On a small lake boat the rudder blade hangs from a stainless stock, and this part connects the two. A dealer must be able to take the blade off from below with a hex key.

Heights are measured down from the flange of the stock's lower bush:

- The stock is 3.95 mm in diameter and ends at 10.15 mm. Its last 5 mm have a flat, 1.5 mm from the axis, that faces sideways.
- The blade is 0.8 mm brass sheet in the fore-and-aft plane. Its forward part begins at 14.1 mm; above that it keeps 5 mm behind the axis. It ends at 43 mm.
- The top must run free of the flange.
- The propeller's guard reaches under the blade, and its lowest bar passes 9 mm below it. Four screws hold the guard to the hull, and it comes off before the blade.
- Steering torque 0.3 N m, side force 20 N on the blade.
- Always under water; 150 a year.

The blade is brass, so a brass hub can be soft-soldered to it, and free-cutting C360 turns well. It is 9 mm in diameter, which leaves 0.5 mm to the blade's upper part.

The top runs 0.1 mm below the bush. A 4 mm bore, 12 mm deep, takes the 10 mm of stock with room at its end. An M3 set screw 7.55 mm below the hub's top meets the middle of the flat, so the torque doesn't rest on friction alone, and once the guard is off, this one screw frees the rudder: the hub must drop 10 mm to leave the stock, and the guard's lowest bar leaves it only 9 mm.

From below, a 0.9 mm slit runs 18 mm up and stops where the blade begins. It leaves 0.05 mm on each side for solder, and 2 mm of solid metal under the bore. The total length is 32 mm.

The 20 N acts about 16 mm below the set screw: 320 N mm on about 45 mm³, with bore and screw hole taken off, is about 7 MPa.

CAD program (build123d, mm):

```python
"""Rudder hub. It carries the blade, and comes off the stock by one set screw. Its top is at z = 0.

The heights in the constants count up from the hull's underside, 1.85 mm above the lower face of the bush's flange.
"""

from build123d import *

GLUE = 0.1  # bond line
RUDDER_COLLAR = (12, 1)  # under the hull
RUDDER_FOOT = -RUDDER_COLLAR[1] - GLUE
RUDDER_BUSH = (4, 5.5, 6, 9.5, 0.75)
STOCK_FOOT = -12
STOCK_FLAT_LENGTH = 5
HUB = (9, 32, 12, 18)  # diameter, length, depth of its bore and of its slit
HUB_TOP = RUDDER_FOOT - RUDDER_BUSH[4] - 0.1
HUB_SCREW_Z = STOCK_FOOT + STOCK_FLAT_LENGTH / 2
BLADE_SLOT = 0.9
UP = (Align.CENTER, Align.CENTER, Align.MIN)
DOWN = (Align.CENTER, Align.CENTER, Align.MAX)

d, length, bore, slit = HUB
with BuildPart() as hub:
    Cylinder(d / 2, length, align=DOWN)
    chamfer(hub.edges().sort_by(Axis.Z)[-1], 0.5)
    CounterSinkHole(RUDDER_BUSH[0] / 2, RUDDER_BUSH[0] / 2 + 0.3, bore, 90)
    with Locations((0, 0, -length)):
        Box(BLADE_SLOT, d, slit, align=UP, mode=Mode.SUBTRACT)
    with Locations(Pos(0, 0, HUB_SCREW_Z - HUB_TOP) * Rot(0, -90, 0)):
        Cylinder(1.5, d, align=UP, mode=Mode.SUBTRACT)  # M3 set screw

result = hub.part
```
